Front half of a quadcopter's tilting camera head, which weighs 4 g in all. Datum: the tilt axis and the middle of the head; the rear half meets it in the plane of that axis.

- Camera: barrel 7.0 mm, 5.2 mm right of the middle, ending 7.9 mm ahead of the axis; square holder of 8.4 mm; board 10 x 12 mm.
- A flat black acrylic plate 0.8 mm thick covers the face; the barrel stands in its 7.4 mm hole.
- Cheeks stand 12.8 mm to each side. The right one has a 5.08 mm bearing, 1 mm long.
- On the left, a 3.0 mm square peg turns the head and reaches in to 10.2 mm.
- Beyond the right bearing sits a coil spring, 4.3 mm inside at its tightest, with an inward end of 0.3 mm wire.
- The camera's lead leaves along the axis on the right.
- The rear half brings 1.2 mm pins 7.2 mm right, 7.7 mm up and down, and 1.4 mm screws 4.5 mm left, 3.1 mm up and down.
- 100,000 a year.

Splitting the head on the tilt axis lets each half carry half of every round and square seat, so no tool needs a slide. It is moulded in ABS with 1 mm walls, and its body is 24.4 mm wide, 18.9 high and 8 deep.

- The face has a recess 0.9 mm deep, so the 0.8 mm plate lies just below the rim, which keeps it off flat surfaces, though not from grit.
- The lens hole is 7.15 mm. Two ribs 8.42 mm apart hold the camera's holder square to the horizon.
- On the right, a half trunnion of 5 mm runs in the bearing, then steps down to 4.2 mm for the spring. A 2.2 mm bore takes the lead, and a 0.5 mm slot at the joint takes the spring's end.
- On the left, a pillar and collar hold the peg in a 3.04 mm square seat.
- Collars reach 12.6 mm, leaving 0.2 mm to each cheek.
- Bosses take the pins and screws.

CAD program (CadQuery, mm):

```python
"""Camera front."""

import math
import cadquery as cq

THIN = 1.0
DRAFT = 1.0
DOWEL = 1.2
DOWEL_PLAY = 0.06
SMALL_PILOT = 1.1
SMALL_BOSS = 3.2
HEAD = [(11.9, 9, 3), (0, 9.6, 110), (-11.9, 9, 3), (-12.3, 0, 90), (-11.9, -9, 3), (0, -9.6, 110), (11.9, -9, 3), (12.3, 0, 90)]
FACE, BACK, PLATE_INSET, PLATE_T, LENS_X, BARREL_D = 8, 8.7, 1.8, 0.8, -5.2, 7  # M7 lens barrel
TRUNNION_D, TRUNNION_BORE, PEG, PEG_END, COLLAR_X = 5, 2.2, 3, 10.2, 12.6
HEAD_SCREWS, HEAD_DOWELS = [(4.5, 3.1), (4.5, -3.1)], [(-7.2, 7.7), (-7.2, -7.7)]
HOLDER = 8.4
ARBOR_D, ARBOR_X = 4.2, (-15.7, -13.85)  # the hollow trunnion's end carries the bias spring
SPRING_WIRE = 0.3
CHEEK_OUT = 18.2


def lean(height, degrees=DRAFT):
    return abs(height) * math.tan(math.radians(degrees))


def outline(height, inset=0.0):
    """The head's closed wire of lines and corner arcs, every side moved in by inset."""
    points = [cq.Vector(x, z) for x, z, _ in HEAD]
    wire = cq.Workplane("XZ", origin=(0, -height, 0))
    for k, point in enumerate(points):
        r = HEAD[k][2]
        u = (points[k - 1] - point).normalized()
        v = (points[(k + 1) % len(points)] - point).normalized()
        half = math.acos(u.dot(v)) / 2
        middle = (u + v).normalized()
        centre = point + middle * (r / math.sin(half))
        bend = [point + u * (r / math.tan(half)), centre - middle * r, point + v * (r / math.tan(half))]
        start, mid, end = [(p.x, p.y) for p in (centre + (b - centre) * (1 - inset / r) for b in bend)]
        wire = wire.lineTo(*start) if k else wire.moveTo(*start)
        wire = wire.threePointArc(mid, end)
    return wire.close()


def stack(levels):
    """The head's outline at several (height, inset): draft and bevels in one solid."""
    return cq.Workplane(obj=cq.Solid.makeLoft([outline(height, inset).val() for height, inset in levels], True))


def turned(x, z, profile):
    """A profile of (radius, height) turned about the line through x, z along the head's depth."""
    return (
        cq.Workplane("XY", origin=(x, 0, z))
        .polyline([(r, -height) for r, height in profile])
        .close()
        .revolve(360, (0, 0, 0), (0, 1, 0))
    )


def peg(x, z, d, root, tip, degrees=0.6):
    """A boss: d at its tip, thicker at its root."""
    return turned(x, z, [(0, root), (d / 2 + lean(tip - root, degrees), root), (d / 2, tip), (0, tip)])


def bore(d, start, end):
    """A round bar along the trunnion axis."""
    return cq.Workplane("YZ", origin=(start, 0, 0)).circle(d / 2).extrude(end - start)


def pilot(x, z, d, end):
    """The hole for a thread-forming screw, with its lead-in."""
    return turned(x, z, [(0, -0.01), (d / 2 + 0.2, -0.01), (d / 2, 0.3), (d / 2, end), (0, end)])


def head_front(inset=0.0):
    if inset:
        depth = FACE - PLATE_T - 0.1
        return stack([(-inset, inset), (depth - inset, inset + lean(depth, 2))])
    return stack([(0, 0), (FACE - 0.9, lean(FACE - 0.9, 2)), (FACE - 0.25, 0.45), (FACE, 0.9)])


def head_hubs():
    """On the front side of the head's seam: both collars and the hollow trunnion."""
    hubs = (
        bore(7, 11.5, COLLAR_X)
        .union(bore(7, -COLLAR_X, -11.5))
        .union(bore(TRUNNION_D, ARBOR_X[1], -COLLAR_X))
        .union(bore(ARBOR_D, *ARBOR_X))
    )
    return hubs.intersect(cq.Workplane("XY").box(40, 5, 10).translate((0, -2.5, 0)))


def head_pillar():
    """The pillar round the square peg."""
    width, height = 12 - PEG_END, 5
    return (
        cq.Workplane("XZ", origin=((PEG_END + 12) / 2, 0, 0))
        .rect(width, height)
        .workplane(offset=BACK)
        .rect(width + 2 * lean(BACK), height + 2 * lean(BACK))
        .loft(ruled=True)
        .intersect(head_front(THIN / 2))
    )


floor = FACE - PLATE_T - 0.1
front = (
    head_front()
    .cut(head_front(THIN))
    .cut(outline(floor, PLATE_INSET).extrude(FACE + 1 - floor))
    .cut(cq.Workplane("XZ", origin=(LENS_X, -2, 0)).circle((BARREL_D + 0.15) / 2).extrude(FACE - 2))
    .union(head_pillar())
    .union(head_hubs())
    .cut(cq.Workplane("YZ", origin=(8, 0, 0)).rect(PEG + 0.04, PEG + 0.04).extrude(COLLAR_X + 1 - 8))
    .cut(bore(TRUNNION_BORE, -CHEEK_OUT, -9.5))
)

# The slot for the spring's tang, two ribs that hold the sensor square, and bosses for dowels and screws
tang_slot = (
    cq.Workplane("XY")
    .box(ARBOR_X[1] - ARBOR_X[0] + 0.95, SPRING_WIRE + 1.2, ARBOR_D, centered=False)
    .translate((ARBOR_X[0] - 1, -SPRING_WIRE - 0.2, 0))
)
ribs = (
    cq.Workplane("ZX", origin=(LENS_X, 0.5 - floor, 0))
    .pushPoints([(s * (HOLDER + THIN + 0.02) / 2, 0) for s in (1, -1)])
    .rect(THIN, HOLDER - 1)
    .extrude(THIN + 1.5, taper=0.5)
)
front = front.cut(tang_slot).union(ribs)
for x, z in HEAD_DOWELS:
    front = front.union(peg(x, z, DOWEL + 1.9, floor - 0.5, 0).intersect(head_front(THIN / 2)))
    front = front.cut(pilot(x, z, DOWEL + DOWEL_PLAY, 3.5))
for x, z in HEAD_SCREWS:
    front = front.union(peg(x, z, SMALL_BOSS, floor - 0.5, 0))
    front = front.cut(pilot(x, z, SMALL_PILOT, 5.5))

result = front
```
